- A drive shaft leaves a robot's watertight hull through its 2 mm steel side wall. This piece, on the wall's outside, holds and seals the shaft's bearing housing.
- Datum: the shaft's axis and the wall's outer face.
- Housing body: 50 mm diameter, put in from inside the hull. It carries an O-ring of 2 mm cord on a 47 mm groove floor, centred 5 mm outside the datum face.
- Four M5 screws on a 64 mm circle, straight ahead, behind, above and below the axis, come through the wall and reach 6 mm past it. They must not leak.
- The wall has a 53 mm hole for the housing.
- A 12 mm square bar slopes past at 45°, ahead and below; its near face is 30.4 mm from the axis.
- Radial load: 1.6 kN at peak. Water and grit outside.
- 60 a year.

A 2 mm wall can neither hold an O-ring nor take a blind thread, so it needs local thickness. I laser-cut a ring from 12 mm S235 plate and seal-weld it to the wall while that is still a loose panel. Bore and threads are cut after that weld, so its heat cannot distort them.

The bore is 50.1 mm. That leaves 1.55 mm for the 2 mm cord, a squeeze of 22%. A 1 mm chamfer on the wall side leads the O-ring in.

The M5 threads are 7.5 mm deep for 6 mm of screw. With the drill point the holes end about 10.4 mm down, so 1.6 mm of steel stays closed behind them. That sets the 12 mm.

Outside, the ring is 76 mm round, which gives metal round the screws. Four flats, 57 mm apart, lie between them; one passes the sloping bar with 1.9 mm to spare, where the full circle would run into it.

The part in FreeCAD (millimetres):

```python
"""Housing ring. Seal-welded to the outside of the loose wall, then bored and tapped through it. The housing's O-ring lies in its bore, and the housing's screws end in blind holes."""

import math
import FreeCAD as App
import Part
from FreeCAD import Vector

HOUSING_FLANGE_D = 76
HOUSING_FLATS = 57
HOUSING_PCD = 64
RING_T = 12
RING_BORE = 50.1
RING_THREAD = 7.5
PITCH = {2.5: 0.45, 3: 0.5, 4: 0.7, 5: 0.8, 6: 1, 8: 1.25}
PILOT_PITCHES = 2  # drilled beyond a blind thread


def rims(part, *spots):
    """The circular edges about the z axis at each (diameter, z)."""
    return [e for e in part.Edges if isinstance(e.Curve, Part.Circle) and any(abs(2 * e.Curve.Radius - d) < 1e-3 and (e.Curve.Center - Vector(0, 0, z)).Length < 1e-3 for d, z in spots)]


def polar(r, degrees):
    return r * math.cos(math.radians(degrees)), r * math.sin(math.radians(degrees))


def blind_thread(size, depth, z, way, at=(0, 0), point=140):
    """A tapped hole that starts at z and runs that way, with its pilot drilled deeper."""
    pilot_r, pilot_depth = tap_drill(size) / 2, depth + PILOT_PITCHES * PITCH[size]
    start, along = Vector(*at, z), Vector(0, 0, way)
    thread = Part.makeCylinder(size / 2, depth, start, along)
    pilot = Part.makeCylinder(pilot_r, pilot_depth - depth, start + along * depth, along)
    tip = Part.makeCone(pilot_r, 0, pilot_r / math.tan(math.radians(point / 2)), start + along * pilot_depth, along)
    return thread.multiFuse([pilot, tip]).removeSplitter()


def tap_drill(size):
    return round(size - PITCH[size], 2) if size < 3 else round(size - PITCH[size] + 0.01, 1)


def housing_outline(height):
    """The ring's outline, as a solid; one of its four flats clears the sloping bar."""
    disc = Part.makeCylinder(HOUSING_FLANGE_D / 2, height)
    square = Part.makeBox(HOUSING_FLATS, HOUSING_FLATS, height, Vector(-HOUSING_FLATS / 2, -HOUSING_FLATS / 2, 0))
    return disc.common(square).rotated(Vector(0, 0, 0), Vector(0, 0, 1), 45)


ring = housing_outline(RING_T)
ring = ring.cut(Part.makeCylinder(RING_BORE / 2, RING_T + 2, Vector(0, 0, -1)))
ring = ring.makeChamfer(1, rims(ring, (RING_BORE, 0)))
for angle in (0, 90, 180, 270):
    ring = ring.cut(blind_thread(5, RING_THREAD, 0, 1, polar(HOUSING_PCD / 2, angle), 118))

result = ring
Part.show(result)
```
